At each side of a tow tractor, one of these joins the welded front bumper to the frame. Heights are from the floor: two 3 mm bumper plates meet it at 57 to 60 mm and 97 to 100 mm, and a removable top plate passes over it at 153 mm. The frame offers three M6 threads on one upright line, at 76, 109 and 138 mm, behind steel sleeves of 12 mm diameter that end 3 mm outside a plastic cover; cover and sleeve ends lean in by 1.5°. In a collision the tyre can push with about 1050 N, half of it lengthwise through each side; the bumper's rubber edge meets the obstacle at a height of 45 mm. 300 are needed a year.

Since the sleeves carry the clamping force past the plastic cover, a flat strip on their ends is enough. I cut it by laser from 3 mm S235, tumble it and weld it to the two lower plates.

It leans with the cover, so it lies flat on all three sleeves without a bend. It is 94.9 mm high, from the underside of the lowest plate to 1.1 mm below the top plate. Welding can shift the strip by some 0.5 mm: with a gap of 0.1 mm it would stand up to 0.4 mm too high and the top plate would ride on it. With 1.1 mm at least 0.6 mm stays free, so the plate can be taken off without touching the strip.

The width is 35 mm. A push of 525 N at the rubber edge, 31 mm below the nearest screw, bends the strip in its own plane with 16 N m. Over 3 × 35²/6 = 612 mm³ that is only 27 MPa. The width also leaves 14 mm of steel on each side of a hole.

The three holes are 6.6 mm, which lets the welded bumper settle on the frame's threads.

The model, in build123d:

```python
"""Bumper strap, drawn flat. Its y runs up the strip from the lower edge, which is 57 above the floor."""

import math
from build123d import *

CLEAR = {3: 3.4, 4: 4.5, 5: 5.5, 6: 6.6, 8: 9, 10: 11, 12: 13.5}


def cos(a):
    return math.cos(math.radians(a))


DRAFT = 1.5
BUMPER_T, BUMPER_Z = 3, (60, 100, 156)  # upper faces of the three plates
STRAP_W = 35
STRAP_Z = (76, 109, 138)


def holes(places, d, z=0):
    with Locations(*[(x, y, z) for x, y in places]):
        Hole(d / 2)


def strap_holes(foot):
    return [(0, (z - foot) / cos(DRAFT)) for z in STRAP_Z]


foot = BUMPER_Z[0] - BUMPER_T
with BuildPart() as strap:
    with BuildSketch():
        Rectangle(STRAP_W, BUMPER_Z[2] - BUMPER_T - foot - 1.1, align=(Align.CENTER, Align.MIN))  # stays clear of the top plate, as welding shifts it by 0.5
    extrude(amount=BUMPER_T)
    holes(strap_holes(foot), CLEAR[6])

result = strap.part
```
